To cool a 100 W motor in a closed box, about 6 L/s of air has to be drawn along it and pushed out at the rear. The fan sits on the end of the motor's own shaft, 12 mm across with a flat 5 mm from the axis, at 1,450 rpm, clockwise seen from the rear. It has 10.5 mm of length between a steel weight and a retaining clip of 18.5 mm, and runs in a round duct of 108 mm bore. The air around it can reach 60 °C. Yearly need: 3,000.

At 60 °C and close to a duct wall the blades must keep their shape, so I mould the fan in PA6 with 30% glass.

It is 104 mm across, which leaves 2 mm to the duct for play and run-out. Six flat blades, 20 mm wide, rise 8 mm, a pitch of about 22°, and fit in the 10 mm length. Neighbouring blades would meet only inside a radius of 20 mm. The 44 mm hub covers that, so no blade hides another and two mould halves part straight, without slides.

The hub is hollowed to 2 mm walls to avoid sink marks. Its bore is D-shaped, at its wide end 0.13 mm larger than the shaft all round, so the flat drives it and the clip only keeps it on.

The model, in FreeCAD:

```python
"""Rear fan."""

import math

import FreeCAD as App
import Part
from FreeCAD import Vector

REAR_FAN = (104, 44, 20)
BLADES, BLADE_RISE, FAN_WALL = 6, 8, 2
SHAFT_D = 12
SHAFT_FLAT = 5
HUB_L = 10


def prism(points, x, length):
    """Extrudes a section of (y, z) points along X, starting at x."""
    corners = [Vector(x, y, z) for y, z in points]
    return Part.Face(Part.makePolygon(corners + corners[:1])).extrude(Vector(length, 0, 0))


def make_bore(height, draft):
    """D-shaped shaft hole that narrows upwards."""
    r, flat = SHAFT_D / 2 + 0.13, SHAFT_FLAT + 0.13
    inset = height * math.tan(math.radians(draft))
    bore = Part.makeCone(r, r - inset, height)
    section = [(-2 * r, 0), (flat, 0), (flat - inset, height), (-2 * r, height)]
    return bore.common(prism(section, -2 * r, 4 * r))


def make_fan(d, hub, width):
    w = width / 2
    blade = prism(
        [(-w, 0), (w, BLADE_RISE), (w - 0.2, BLADE_RISE + 1.6), (0.2 - w, 1.9)], 0, d / 2
    )

    # The blades fill the ring between the hub and the fan's outer cone
    core = Part.makeCone(hub / 2, hub / 2 - 0.1, HUB_L)
    ring = Part.makeCone(d / 2, d / 2 - 0.2, HUB_L).cut(core)
    blades = [
        blade.rotated(Vector(0, 0, 0), Vector(0, 0, 1), i * 360 / BLADES).common(ring)
        for i in range(BLADES)
    ]

    inner, outer = SHAFT_D / 2 + FAN_WALL, hub / 2 - FAN_WALL
    pocket = Part.makeCone(outer, outer - 0.2, HUB_L - FAN_WALL).cut(
        Part.makeCone(inner, inner + 0.2, HUB_L - FAN_WALL)
    )
    body = core.cut(pocket).cut(make_bore(HUB_L, 0.6))
    return body.multiFuse(blades).removeSplitter()


result = make_fan(*REAR_FAN)
Part.show(result)
```
